At the nose of a small camera aircraft, two upright cheeks hold the camera. Their front tabs drop into open slots in the 3 mm deck, flush with its underside. This part goes under the deck there, gives the tabs a floor, and backs up the deck round its two front posts.

From the aircraft's centre, y rearward: the posts are at (±15.7, -85.5), with M3 threads 8 mm deep that start on the deck's top face. The tabs lie from x = 9.7 to 12.2 on both sides, and from y = -93.2 to -87.6. A window in the deck begins at about y = -81 on the centre line and should stay open. The deck's own nose ends at about y = -96.

Camera and cheeks weigh about 15 g and see up to 13 g in flight, so some 2 N; knocks in the grass are worse. Make 1,000 a year.

The 2 N on the tabs is nothing for a plate, so knocks and the screws set the thickness: 2.5 mm phenolic laminate, which makes the nose 5.5 thick with the deck. An M3x12 screw then enters the post by 6.5 mm, inside its 8 mm of thread.

The outline follows the deck's nose and stays about 1 mm behind its front edge as far out as the posts, so there the deck meets an obstacle ahead before this plate does. Farther out the gap closes, and from about x = 18.5 this plate stands up to 0.3 mm out past the deck's sides, where it takes a glancing knock first. Its front corners reach past the tabs by about 1 mm, and each tab rests fully on material. The rear edge stops short of the deck's window.

Two windows lighten the middle and leave a 2.2 mm rib between them. They keep inboard of the tabs.

It is routed from sheet with a 2 mm cutter. Every window corner has a radius of 1.1, just over the cutter's own.

The model, in build123d:

```python
"""Chin plate."""

import math
from build123d import *

CHIN_T = 2.5
M3_CLEAR = 3.2
NOSE_POST = (15.7, -85.5)
CHIN_EDGE = [(0, -92.8, 5), (6.8, -92, 1.5), (10.4, -95.4, 1.5), (16.6, -91.8, 10), (20, -86.5, 6), (19.6, -82.6, 4), (14.8, -77.6, 3), (0, -82, 2)]
CHIN_WINDOW = [(1.1, -90.2, 1.1), (6, -89.6, 1.1), (9.6, -83, 1.1), (1.1, -84.4, 1.1)]


def pair(x, y):
    return [(x, y), (-x, y)]


def both_sides(half):
    return half + [(-x, y, r) for x, y, r in reversed(half) if x]


def outline(corners):
    """A polygon with a radius at each corner."""
    points, bends = [Vector(x, y) for x, y, _ in corners], []
    for k, (corner, (_, _, radius)) in enumerate(zip(points, corners)):
        back, ahead = (points[k - 1] - corner).normalized(), (points[(k + 1) % len(points)] - corner).normalized()
        half = math.radians(back.get_angle(ahead)) / 2
        reach, sag = radius / math.tan(half), radius / math.sin(half) - radius
        bends.append((corner + back * reach, corner + (back + ahead).normalized() * sag, corner + ahead * reach))
    edges = []
    for k, bend in enumerate(bends):
        edges.append(Edge.make_line(bends[k - 1][2], bend[0]))
        if corners[k][2]:
            edges.append(Edge.make_three_point_arc(*bend))
    face = Face(Wire(edges))
    return face if face.normal_at().Z > 0 else -face


with BuildPart() as plate:
    extrude(outline(both_sides(CHIN_EDGE)), CHIN_T)
    window = outline(CHIN_WINDOW)
    for side in (window, window.mirror(Plane.YZ)):
        extrude(side, CHIN_T, dir=(0, 0, 1), mode=Mode.SUBTRACT)
    with Locations(*pair(*NOSE_POST)):
        Hole(M3_CLEAR / 2)

result = plate.part
```
